Stiffen the upright of a robot's wheel leg. It is a 10 mm plate of S355, about 135 mm wide, standing beside the tyre. A cable window 56 mm wide goes through it from 281 to 401 mm above the ground and leaves a strip on each side. A horizontal plate closes the leg on top; its underside is at 413 mm and it reaches 48 mm behind the upright. Two stiffeners go on the back, one per strip, 52 mm either side of the middle.

Below, a round cap about the axle reaches up to 225 mm and needs its room. The wheel cable passes between the two stiffeners.

Worst case at the wheel: 1,780 N upward, 80 mm in front of the upright's middle, together with 890 N sideways at the ground, bending the upright about its weak axis. Mud, stones, rain. 80 a year.

Near the window's top, 381 mm up, the load bends the leg by 1,780 × 0.08 + 890 × 0.381 = 481 N m. The two bare strips would see about 370 MPa, more than S355 yields at. They need depth, not width.

Each rib is an 8 mm plate of S355, laser cut and welded on edge to the strip and to the top plate. It is 42 mm deep there, inside the top plate's 48. Strip and rib together bring the stress to about 48 MPa.

The moment falls toward the axle, so below 343 mm the rib tapers, to 10 mm at its foot. A 40 mm radius eases the corner where the taper starts. The foot is at 247 mm: below the window, where the plate is whole again and carries 362 N m at about 155 MPa, and 22 mm above the axle cap.

The model, in build123d:

```python
"""Leg rib."""

from build123d import *

LEG_TOP = 425
LEG_T = 12
RIB_T = 8
RIB_DEPTH = 42
RIB_END = 247


def outline(*corners):
    """A sketch through corners (u, v); a third number chamfers the corner, or rounds it if negative."""
    with BuildSketch(mode=Mode.PRIVATE) as sketch:
        Polygon(*[c[:2] for c in corners], align=None)
        for u, v, size in (c for c in corners if len(c) == 3):
            corner = sketch.vertices().sort_by_distance((u, v, 0))[0]
            chamfer(corner, size) if size > 0 else fillet(corner, -size)
    return sketch.sketch


def prism(sketch, z0, z1, mode=Mode.ADD):
    extrude(Plane.XY.offset(z0) * sketch, z1 - z0, dir=(0, 0, 1), mode=mode)


LEG_UNDER = LEG_TOP - LEG_T

with BuildPart() as part:
    prism(outline((0, RIB_END), (10, RIB_END), (RIB_DEPTH, LEG_UNDER - 70, -40), (RIB_DEPTH, LEG_UNDER), (0, LEG_UNDER)), -RIB_T / 2, RIB_T / 2)

result = part.part
```
